The rear wire guard of a fan is built on this piece, which a hand-turned nut clamps on the motor's plastic front cover. About its centre, the cover has a 24 mm threaded boss, two 4.8 mm pegs at 45 mm radius, opposite each other, and eight air slots, 4 x 16 mm, centred at 40.5 mm radius, the first 22.5 degrees from a peg. It supports the piece on rings at 25 and 45 mm radius. The nut's flange is 54 mm across and has two opposed pips, 2.9 mm wide and 0.35 mm high, at 24 mm radius, which should click and keep it from loosening. On the rear face 106 steel spokes of 1.4 mm are welded, from 49 mm radius outward. A carrying handle is welded over the upper spokes, so the fan's 37 N hangs here, doubled in a quick pick-up. The guard is powder coated after welding. 200,000 a year.

The welds call for steel and the shape is flat, so this is a disc of DC01 sheet, pierced and blanked in one stroke. At 110 mm across it gives each spoke 6 mm to be welded on. It is 2 mm thick because the handle's pull bends its rim; the stress in steady carrying with the head level is estimated at 70 MPa, to be tested.

The holes follow the neighbours. The centre hole is 24.6 mm. Two peg holes of 5.1 mm stop the guard from turning; the 60 µm coat brings them to about 5.0, still free on 4.8 mm pegs. Twelve 3.2 mm holes at 24 mm radius give the nut's pips a click every 30 degrees. Eight slots, 4 x 18 mm, lie over the cover's own, so that the plate doesn't shut off the motor's air.

Every hole is wider than the sheet is thick, which keeps the punches sound, and all of them end inside the ring where the spokes are welded.

The part in FreeCAD (millimetres):

```python
"""Guard plate."""

import math

import FreeCAD as App
import Part
from FreeCAD import Vector

PLATE_D = 110
PLATE_T = 2
THREAD_D = 24
CLICK_R, CLICKS, CLICK_D = 24, 12, 3.2  # the guard nut's lock
PEG_R, PEG_D, PLATE_VENTS, PLATE_VENT_R, PLATE_VENT_W, PLATE_VENT_L = 45, 5, 8, 41, 4, 18


def polar(radius, angle):
    a = math.radians(angle)
    return Vector(radius * math.cos(a), radius * math.sin(a), 0)


cuts = [Part.makeCylinder((THREAD_D + 0.6) / 2, PLATE_T)]
for i in range(2):
    cuts.append(Part.makeCylinder((PEG_D + 0.1) / 2, PLATE_T, polar(PEG_R, i * 180)))
for i in range(CLICKS):
    cuts.append(Part.makeCylinder(CLICK_D / 2, PLATE_T, polar(CLICK_R, i * 360 / CLICKS)))

# one vent on the x axis, its length along y
r = PLATE_VENT_W / 2
h = PLATE_VENT_L / 2 - r
x0, x1 = PLATE_VENT_R - r, PLATE_VENT_R + r
outline = Part.Wire([
    Part.LineSegment(Vector(x1, -h, 0), Vector(x1, h, 0)).toShape(),
    Part.Arc(Vector(x1, h, 0), Vector(PLATE_VENT_R, h + r, 0), Vector(x0, h, 0)).toShape(),
    Part.LineSegment(Vector(x0, h, 0), Vector(x0, -h, 0)).toShape(),
    Part.Arc(Vector(x0, -h, 0), Vector(PLATE_VENT_R, -h - r, 0), Vector(x1, -h, 0)).toShape(),
])
vent = Part.Face(outline).extrude(Vector(0, 0, PLATE_T))
for i in range(PLATE_VENTS):
    angle = 180 / PLATE_VENTS + i * 360 / PLATE_VENTS
    cuts.append(vent.rotated(Vector(0, 0, 0), Vector(0, 0, 1), angle))

plate = Part.makeCylinder(PLATE_D / 2, PLATE_T).cut(cuts)

result = plate
Part.show(result)
```
